Four of these in every laboratory jack, 120,000 a year, join the lifting arms to the decks. Each must hold two arms rigidly square to itself, one toward each end, and turn or slide in the deck rails. All distances are from its middle. Rails stand from 37.0 to 37.8 mm out and have openings 4.9 mm wide. The arms are 1.5 mm thick with 6.1 mm holes; in two of the four places they lie from 30.15 to 31.65 mm out, in the other two from 31.8 to 33.3 mm, and one design should serve both. When a user forces the end stop, each rail pushes back with 350 N. The sliding ends are greased and see an occasional splash.

A turned shoulder could locate only one of the two arm positions. An M6 thread with a nut on each side of the arm locates either, so one axle does for all four places.

The thread runs to 36.5 mm each side, 0.5 mm short of the rail, so it never rubs there. Beyond it the ends are plain and 4.8 mm in diameter: small enough for M6 nuts to pass over, with 0.1 mm of play in the rail. They reach 41.5 mm, 3.7 mm past the rail's outer face.

The axle is C10C wire. Its ends are reduced in the header, the thread is rolled and the whole is zinc plated, with no cutting of threads. The forced stop bends it most at the inner arm position: 350 N × 6.5 mm on the thread's core is about 210 MPa, which drawn wire carries.

The part in CadQuery (millimetres):

```python
"""Axle. M6 between the rails, with a plain end in each."""

import cadquery as cq

THREAD = 6
LEAD_IN = 0.6
EDGE = 0.4
AXLE_L, AXLE_END_D = 83, 4.8  # the ends pass through the nuts
AXLE_THREAD_Y = 36.5  # the thread ends short of the rails, which only the nuts' flat faces touch

thread = (
    cq.Workplane("XY")
    .cylinder(2 * AXLE_THREAD_Y, THREAD / 2)
    .edges("%CIRCLE")
    .chamfer(LEAD_IN)
)
axle = (
    thread.union(cq.Workplane("XY").cylinder(AXLE_L, AXLE_END_D / 2))
    .faces("<Z or >Z")
    .edges()
    .chamfer(EDGE)
)

result = axle
```
